A small dart turret turns on a ball bearing above a fixed plywood plate. This part carries the bearing and holds the servo's horn against turning. Heights are from the plate's top, positions from the pan axis.

- Bearing: 25 mm bore, 37 mm outside, 7 mm wide, underside at 1 mm. The inner ring is 28.8 mm across outside and the outer ring starts at 29.3 mm. Only the inner ring may be touched.
- Horn: a bar 20 by 8 mm with round ends, from 0.5 to 3.5 mm high, with a 7 mm hub above it. Below it hangs the head of its screw, 4 mm across, down to 1.1 mm under the plate's top. It passes 0.15 N m and must be free to slide up and down.
- Plate: 3 mm thick, with a 5 mm hole on the axis, which clears that screw head, and four 2.2 mm holes at (±4.5, ±7.5) mm for 2 x 8 mm tapping screws from below. The horn lies along x.
- Load: 50 N down along the axis and 0.3 N m of tipping.
- 50 a year.

The servo must give torque and bear no weight, so the part does two separate jobs.

For the weight, a shoulder 28 mm across and 1 mm high stands under the inner ring. It stops 0.65 mm short of the outer ring all round. Above it a 24.8 mm seat, 6 mm long, fills the bearing's bore and leaves 0.1 mm all round for glue.

For the torque, a slot of 20.2 by 8.2 mm runs right through. The horn is held against turning but slides freely in height. The slot's ends leave 2.3 mm of wall in the seat.

Four 1.7 mm pilot holes beside the slot take the screws, which bite 5 mm deep. The top edges are chamfered 0.4 mm to lead in bearing and horn.

At 50 a year it is printed in PETG. It is solid, because the screws cut their own threads in it, and it stands on its shoulder without supports.

The model, in CadQuery:

```python
"""Horn pad. Stands on the base disc and carries the pan bearing. The horn slides in its slot, so the servo bears no weight."""

import cadquery as cq

PLY = 3
LEAD_IN, GLUE_GAP = 0.4, 0.2
PUSH = 0.2  # printed pocket that keys a horn
CAP_NUT_H = 12
SMALL_PILOT = 1.7
HORN_L = 20
HORN_W = 8
SERVO_BRACKET_T = 5
DISC_Z = 85.5
DISC_TOP = DISC_Z + PLY
GLIDE_GAP = 1  # between the turret's floor, the deck, and the cap nuts that stand on the plate; they touch only when the deck is leant on
DECK_Z = DISC_TOP + CAP_NUT_H + GLIDE_GAP
BEARING_BORE = 25
BEARING_W = 7
BEARING_Z = DECK_Z - SERVO_BRACKET_T - BEARING_W
PAD_SHOULDER, PAD_SEAT_L, PAD_SCREWS = 28, 6, [(x, y) for x in (-4.5, 4.5) for y in (-7.5, 7.5)]

seat, top = BEARING_BORE - GLUE_GAP, BEARING_Z - DISC_TOP + PAD_SEAT_L
pad = (
    cq.Workplane("XY")
    .circle(PAD_SHOULDER / 2)
    .extrude(BEARING_Z - DISC_TOP)
    .union(cq.Workplane("XY").circle(seat / 2).extrude(top))
    .cut(cq.Workplane("XY").slot2D(HORN_L + PUSH, HORN_W + PUSH).extrude(top))
    .faces(">Z")
    .edges()
    .chamfer(LEAD_IN)
    .faces(">Z")
    .workplane()
    .pushPoints(PAD_SCREWS)
    .hole(SMALL_PILOT)
)

result = pad
```
